- Visitors stand close to a dancing robot. This part keeps fingers and clothes out of the front and sides of its lower leg, and the mechanism must stay visible.
- It is carried by a cross plate between the front links. Two M2.5 threads lie 47 mm left and right of the middle, 10 mm below the plate's centre, behind spacers 10 mm long and 6 mm across.
- The plate's centre is 53 mm below the knee's front pivot. The next pivot is 136 mm below that one.
- The spacers' ends lie 18.5 mm ahead of the line through those pivots. Two rear links run parallel to it, 100 mm behind it when the leg is straight and 62 mm at 60°. Their edges lie 5 mm ahead of their own line and up to 12 mm behind it; their upper ends, which come down beside this part as the leg folds, reach 16 mm ahead.
- Moving links, screws and stops reach 58 mm either side of the middle.
- As the leg folds to 60°, the upper leg's guard, 128 mm wide outside, swings in between this one's sides.
- Knocks by hand only; indoors; 4 a year.

The upper guard decides the width. It is 128 mm wide and has to pass inside, so this guard is a U 150 mm wide outside and 144 mm inside, with 8 mm to spare on each side. That also clears the links and stops by 14 mm.

Clear polycarbonate keeps the works in view and bends under a knock where acrylic would crack. The sheet is 3 mm thick. A side is 135 mm deep, and the front runs on 25 mm from it to the spacer: (135³ / 3 + 135² × 25) / (2,350 × 94 × 3³ / 12) = 2.6 mm at the rear edge for each newton. It takes about 5.5 N to push a side onto the links, or 3 N onto the upper guard when the leg is folded. A harder knock still makes it rub there, with the sheet between the links and the hand. One millimetre would be too soft: it would give 69 mm for each newton, and a push of 0.2 N would lay it on the moving links. Screws 16 mm long still hold in 3 mm of thread. The blank is cut flat and bent hot over a form at a 3 mm inside radius, which suits four a year.

The sides reach 135 mm back from the spacers' ends, to cover the front links, the gap behind them and the rear links at every fold; with the leg straight those end 18.5 + 100 + 12 = 130.5 mm back. Sides of 90 mm would end 23.5 mm short of the rear links, which would run in 25 mm past their edges as the leg folds to 60° and could catch a finger. The guard is 94 mm high and runs from 15 to 109 mm below the knee's pivot, so both pivots stay free. The rear corners are rounded to 6 mm where a hand may brush them. Two 3.4 mm holes give the M2.5 screws play for what the hot bend leaves.

The legs stand 170 mm apart, so the long sides also come near the other leg's. With the toes turned apart, the two guards touch at 9° a leg, or at 6° with the knees bent 15° back. The motion program is asked to turn them apart by no more than 5° a leg; its dances keep the feet parallel.

CAD program (build123d, mm):

```python
"""Shank guard: y runs down the leg from the cross plate's centre, and z forward from the spacers' ends."""

from build123d import *

GUARD_T, GUARD_R = 3, 3                     # clear polycarbonate, bent hot
FREE3 = 3.4
GUARD_SCREWS = [(-47, 10), (47, 10)]
SHANK_GUARD = (150, 135, -38, 56)
SIDE = Plane.YZ                             # sketch x, y are y, z
THROUGH = 400


def rounded(*corners):
    """An outline through (x, y) or (x, y, radius)."""
    with BuildSketch() as outline:
        points = [c[:2] for c in corners]
        turn = sum(a[0] * b[1] - a[1] * b[0] for a, b in zip(points, points[1:] + points[:1]))
        Polygon(*(points if turn > 0 else points[::-1]), align=None)
        for x, y, radius in (c for c in corners if len(c) == 3):
            fillet(outline.vertices().sort_by_distance((x, y, 0))[0], radius)
    return outline.sketch


def folded(points, t, radius=None):
    """The section of a sheet that lies to the left of the line through these points, bent at each corner."""
    radius, line = radius or t, [Vector(*p) for p in points]
    ways = [(b - a).normalized() for a, b in zip(line, line[1:])]
    left = [Vector(-w.Y, w.X) for w in ways]
    near, far = [points[0]], [tuple(line[0] + left[0] * t)[:2]]
    for k in range(1, len(line) - 1):
        inward = ways[k - 1].cross(ways[k]).Z > 0
        mitre = (left[k - 1] + left[k]) * (t / (1 + left[k - 1].dot(left[k])))
        near.append((*points[k], radius + t * inward))
        far.append((*tuple(line[k] + mitre)[:2], radius + t * (not inward)))
    return rounded(*near, points[-1], tuple(line[-1] + left[-1] * t)[:2], *far[::-1])


def channel(width, web, tip, t, radius=None):
    """A U of this outside width: its web's outside at y = web, its legs' ends at y = tip."""
    points = [(-width / 2, tip), (-width / 2, web), (width / 2, web), (width / 2, tip)]
    return folded(points if tip > web else points[::-1], t, radius)


def holes(d, spots):
    with BuildSketch() as pattern:
        with Locations(*spots):
            Circle(d / 2)
    return pattern.sketch


def cut(sketch, depth=None):
    """Cuts a sketch right through the piece, or so deep along its normal."""
    start = sketch if depth else Pos(sketch.faces()[0].normal_at() * -THROUGH) * sketch
    extrude(start, amount=depth or 2 * THROUGH, mode=Mode.SUBTRACT)


def trim(sketch):
    """Keeps what lies inside an outline."""
    extrude(sketch, amount=THROUGH, both=True, mode=Mode.INTERSECT)


def facing(origin, z, y):
    """The plane at origin with this normal, whose sketch y runs along y."""
    return Plane(origin, x_dir=Vector(y).cross(Vector(z)), z_dir=z)


Y = Vector(0, 1, 0)
Z = Vector(0, 0, 1)


def leg_guard(width, depth, start, end):
    with BuildPart() as p:
        extrude(facing((0, start, 0), Y, Z) * channel(width, GUARD_T, -depth, GUARD_T, GUARD_R), amount=end - start)
        trim(SIDE * rounded((start, 5), (start, -depth, 6), (end, -depth, 6), (end, 5)))
        cut(holes(FREE3, GUARD_SCREWS))
    return p.part


result = leg_guard(*SHANK_GUARD)
```
